A cart's deck has to open above its control enclosure, and in a second place above its charger, and close again without an edge to trip on.

- The opening's seams are 540 × 755 apart, and the neighbouring plates stop 1.5 short of them.
- The hatch lies on a ledge 40 wide all round, 8 below the deck's surface.
- The ledge has ten M8 threads. From the opening's centre they lie at (±250, ±287.5), (±250, 0) and (±180, ±357.5).
- Nothing may stand above the deck, because loads pass close over it.
- It carries a person, 1 kN, at its middle.
- Two people lift it out from above. It weighs no more than 30 kg.
- We build 24 a year.

The depth of the ledge sets the thickness: 8 mm makes the hatch flush. At 537 × 752 mm it weighs 25 kg. A 10 mm plate would weigh 32 kg and stand 2 mm proud.

The outline stays 1.5 mm inside each seam, which leaves a 3 mm gap to the neighbours. The corners are rounded to 3 mm.

Stiffness needs no ribs. If only a 200 mm strip across the 460 mm span carried the person, it would see 54 MPa, so plain S235 is enough. It is laser cut, drilled and painted.

The ten 9 mm holes are countersunk to 18 mm, so the M8 heads sink below the surface. I leave out a handle, which would stand up or need a pocket. The steel plate is lifted with hand magnets.

CAD program (OpenSCAD, mm):

```openscad
// Front hatch.

$fn = 96;

SKIN = 8;
FRONT = -1850;
GAP = 3;
HATCH_X = 1150;
STRIP_Y = [770, 1060];
BORDER = 35;
FRONT_SEAMS = [-HATCH_X, -830, -290, 290, 830, HATCH_X];
SCREW_EDGE = 20;  // from the seam
SCREW_CORNER = 90;  // from a hatch's corner
SUNK_HOLE = 9;  // for ISO 10642 M8
SINK_D = 18;
BOTH = [-1, 1];
CORNER_R = 3;
eps = 0.01;

size = [FRONT_SEAMS[2] - FRONT_SEAMS[1], -STRIP_Y[1] - (FRONT + BORDER)];

function pair(pitch) = [for (s = BOTH) [s * pitch / 2, 0]];

function four(pitch) = [for (e = BOTH, s = BOTH) [s * pitch[0] / 2, e * pitch[1] / 2]];

// Three screws along each side of a hatch and two at each end.
function hatch_holes(size) = concat(
    four([size[0] - 2 * SCREW_EDGE, size[1] - 2 * SCREW_CORNER]),
    pair(size[0] - 2 * SCREW_EDGE),
    four([size[0] - 2 * SCREW_CORNER, size[1] - 2 * SCREW_EDGE])
);

module rounded_rectangle(size, r) {
    offset(r = r)
        square([size[0] - 2 * r, size[1] - 2 * r], center = true);
}

// 90 degree countersink, open at the top, with a through hole.
module sunk_hole(top) {
    sink = (SINK_D - SUNK_HOLE) / 2;
    translate([0, 0, -eps])
        cylinder(h = top + 2 * eps, d = SUNK_HOLE);
    translate([0, 0, top - sink])
        cylinder(h = sink + eps, r1 = SUNK_HOLE / 2, r2 = SINK_D / 2 + eps);
}

difference() {
    linear_extrude(height = SKIN)
        rounded_rectangle([size[0] - GAP, size[1] - GAP], CORNER_R);
    for (p = hatch_holes(size))
        translate([p[0], p[1], 0])
            sunk_hole(SKIN);
}
```
